Rod for an air cylinder with 50 mm stroke, 50,000 a year. It carries the piston's force to the user's clevis.

Datum is the piston's front face, forward positive.
- From 24 to 0 mm: an aluminium sleeve with a 15 mm bore.
- From 0 to -23.7 mm: the piston, also 15 mm bore; another piece's pilot fills its last 6 mm. Its first 2 mm are widened to 17.4 mm for an O-ring that seals on the rod.
- An M10 x 40 bolt from behind, its head seated at -37.2 mm, clamps all this to the rod with 17.5 kN.
- A 20 mm bush and a rod seal guide and seal the rod. The seal's lips close to 19.2 mm when free. The outermost lip is at 100.8 mm with the rod retracted, and must always run on the full diameter.
- The tip takes an M16 x 1.5 clevis, with 18 mm of thread, and an 8 mm jam nut.

Loads are 1,963 N push, 1,649 N pull and 98 N sideways at the tip. The tip goes in first through the seal. The user needs a way to hold the rod.

The seal needs a hard, smooth surface, so I buy it: C45 bar, ground, chromed and polished to 19.97 mm. Only the ends are turned.

At the back a stub of 14.97 mm, 38 mm long, carries the sleeve and reaches 14 mm into the piston. The bolt gets nearly 17 mm of thread in it. Around that thread the stub has 97 mm² left, so 17.5 kN gives about 180 MPa, acceptable for C45.

The front has 32 mm of M16 x 1.5 including a run-out neck. At the neck, 13.8 mm across, the push makes 13 MPa and the side load about 12 MPa more.

Behind it are two spanner flats, 17 mm apart and 6.5 mm long; a thicker spanner can overhang the neck. Their edges would cut the seal at full diameter, so this length is turned to 19 mm, which passes inside the 19.2 mm lips. A 20° lead-in then opens the lips. Full diameter starts 1.2 mm outside the outermost lip when retracted. The usual ±0.3 mm on the rod's 78 mm from shoulder to lead-in leaves 0.9 mm of this for the other pieces. Flats 1 mm longer would leave only 0.2 mm to begin with, and the rod's own tolerance could then put the lip on the lead-in.

The part in CadQuery (millimetres):

```python
"""Piston rod. z = 0 is its tip and +z points back; the piston's front face is at z = 141.8."""

import math
import cadquery as cq

STROKE = 50
STROKE_OVER = 0.3  # keeps every cylinder of a lot within this series' stroke, +1 / -0
LEAD_ANGLE = 20  # of most lead-ins for a seal
CAP_T = 27.5
SPIGOT_L = 7
BREAK, SMALL_BREAK = 0.5, 0.3  # usual chamfers
DRILL_POINT = 140
ROD_D = 20
ROD_BAR_D = 19.97  # 20 f7: ground, hard-chromed and polished cylinder-rod bar
ROD_OUT = 57  # from the front cap's face to the tip, with the rod retracted
ROD_M = 16
ROD_THREAD_L = 32
ROD_TIP_BEVEL = 1.2
ROD_NECK_D, ROD_NECK_L = 13.8, 3
FLATS_AF, FLATS_L = 17, 6.5  # so short that the seal's outermost lip stays on the full diameter
FLATS_D = 19  # turned down, so that the flats pass inside the seal's lips; the lead-in lies behind them
STUB_D, STUB_PLAY, STUB_IN_PISTON, STUB_LEAD = 15, 0.03, 14, 1.5
BOLT_M = 10
BOLT_PITCH = 1.5
BOLT_TAP_L, BOLT_DRILL_L = 22, 26
SLEEVE_L = 24
SPIGOT_END = CAP_T + SPIGOT_L
TRAVEL = STROKE + STROKE_OVER
PISTON_AT = SPIGOT_END + TRAVEL
ROD_SHOULDER = ROD_OUT + PISTON_AT - SLEEVE_L
ROD_L = ROD_SHOULDER + SLEEVE_L + STUB_IN_PISTON
POINT_SLOPE = 1 / math.tan(math.radians(DRILL_POINT / 2))
LEAD_SLOPE = math.tan(math.radians(LEAD_ANGLE))
FLATS_END = ROD_THREAD_L + FLATS_L
ROD_LEAD = (ROD_BAR_D - FLATS_D) / 2 / LEAD_SLOPE


def turned(points):
    """A round piece from its half section (radius, z)."""
    return cq.Workplane("XZ").polyline(points).close().revolve(360, (0, 0, 0), (0, 1, 0))


def drilled(d, depth):
    """The foot of a drilled hole, from its full diameter to the point."""
    return [(d / 2, depth), (0, depth + d / 2 * POINT_SLOPE)]


def stepped_hole(points):
    """A round hole (radius, depth) along +z."""
    return turned([(0, 0), *points])


r, stub_r, neck_z = ROD_BAR_D / 2, (STUB_D - STUB_PLAY) / 2, ROD_THREAD_L - ROD_NECK_L
outline = [(0, 0), (ROD_M / 2 - ROD_TIP_BEVEL, 0), (ROD_M / 2, ROD_TIP_BEVEL), (ROD_M / 2, neck_z), (ROD_NECK_D / 2, neck_z),
           (ROD_NECK_D / 2, ROD_THREAD_L), (FLATS_D / 2 - SMALL_BREAK, ROD_THREAD_L), (FLATS_D / 2, ROD_THREAD_L + SMALL_BREAK),
           (FLATS_D / 2, FLATS_END), (r, FLATS_END + ROD_LEAD), (r, ROD_SHOULDER), (stub_r, ROD_SHOULDER),
           (stub_r, ROD_L - STUB_LEAD), (stub_r - STUB_LEAD * LEAD_SLOPE, ROD_L), (0, ROD_L)]
core_d = BOLT_M - BOLT_PITCH
bolt_hole = stepped_hole([(BOLT_M / 2 + BREAK, 0), (BOLT_M / 2, BREAK), (BOLT_M / 2, BOLT_TAP_L), (core_d / 2, BOLT_TAP_L), *drilled(core_d, BOLT_DRILL_L)])
flats = (  # spanner flats
    cq.Workplane("XY")
    .workplane(offset=ROD_THREAD_L)
    .pushPoints([(0, (FLATS_AF + ROD_D) / 2), (0, -(FLATS_AF + ROD_D) / 2)])
    .rect(2 * ROD_D, ROD_D)
    .extrude(FLATS_L)
)
rod = (
    turned(outline)
    .cut(bolt_hole.rotate((0, 0, 0), (1, 0, 0), 180).translate((0, 0, ROD_L)))
    .cut(flats)
)

result = rod
```
